- Back plate near the tip of a toy finger, on a face that slopes down 24° toward the tip.
- Datum: midway between two tabs, on the sloping face; x down the slope.
- The face is the top edges of two cheeks, each 2 mm thick and centred at y = ±5.75. It runs from x = −17.5 to 5.5.
- One tab on each cheek at x = 0: 6 mm long, necks starting 2 mm above the face.
- An elastic band round the necks of both tabs holds the plate down. It lies on the plate and takes up 6.8 mm along x and 16.7 mm along y; the tabs end 4.9 mm above the face.
- Another plate ends at x = −18.
- Side plates make the finger 17.5 mm wide; neighbouring fingers are 30 mm apart.
- The inner works may stay visible.
- It gets knocked when the hand is put down, but carries no working load.
- 20,000 wanted a year.

Since the works may show, I use clear acrylic. A 2 mm sheet brings its top face level with the start of the tabs' necks, and the laser cuts the small outline without a tool.

The main part is a cross plate, about 12 mm along the slope at its middle and 18 mm wide, just over the finger's width. Its front edge at x = 5.3 stops where the sloping face ends, so it doesn't overhang the tip, and the front corners have 2 mm radii. A knock can still catch the plate's ends, which stand 2.25 mm out from the cheeks, and the tabs, which rise 2.9 mm above the plate. Each slot is 6.2 × 2.2 mm.

Two prongs, 3.2 mm wide, run back up the slope to x = −15.5 and stop short of the next plate. They lie from y = 2.6 to 5.8 on each side, so each rests on the inner millimetre of its cheek, and the space between them stays open.

CAD program (build123d, mm):

```python
"""Tip cap."""

from build123d import *

PLY = 2
ACRYLIC = 2
PLAY = 0.2  # slot over tab
CHANNEL = 9.5  # between the cheeks
CHEEK_Y = (CHANNEL + PLY) / 2
BACK_TAB = 6
TIP_CAP_HALF = [(-7, 2.6), (-15.5, 2.6, 0.5), (-15.5, 5.8, 0.5), (-7, 5.8), (-5.3, 9, 1), (5.3, 9, 2)]


def both_sides(half):
    return [*half, *((x, -y, *r) for x, y, *r in reversed(half))]


def outline(points, mode=Mode.ADD):
    with BuildLine(Plane.XY, mode=Mode.PRIVATE) as edge:
        FilletPolyline([p[:2] for p in points], radius=[p[2] if len(p) > 2 else 0 for p in points], close=True)
    make_face(edge.edges(), mode=mode)


def slot(at, length, width, angle=0, play=PLAY):
    with Locations(at):
        Rectangle(length + play, width + play, rotation=angle, mode=Mode.SUBTRACT)


def cheek_slots(width, at=(0, 0)):
    for side in (-1, 1):
        slot((at[0], at[1] + side * CHEEK_Y), width, PLY)


half = TIP_CAP_HALF
window = None

with BuildPart() as cap:
    with BuildSketch():
        outline(both_sides(half))
        cheek_slots(BACK_TAB)
        if window:
            outline(window, Mode.SUBTRACT)
    extrude(amount=ACRYLIC)

result = cap.part
```
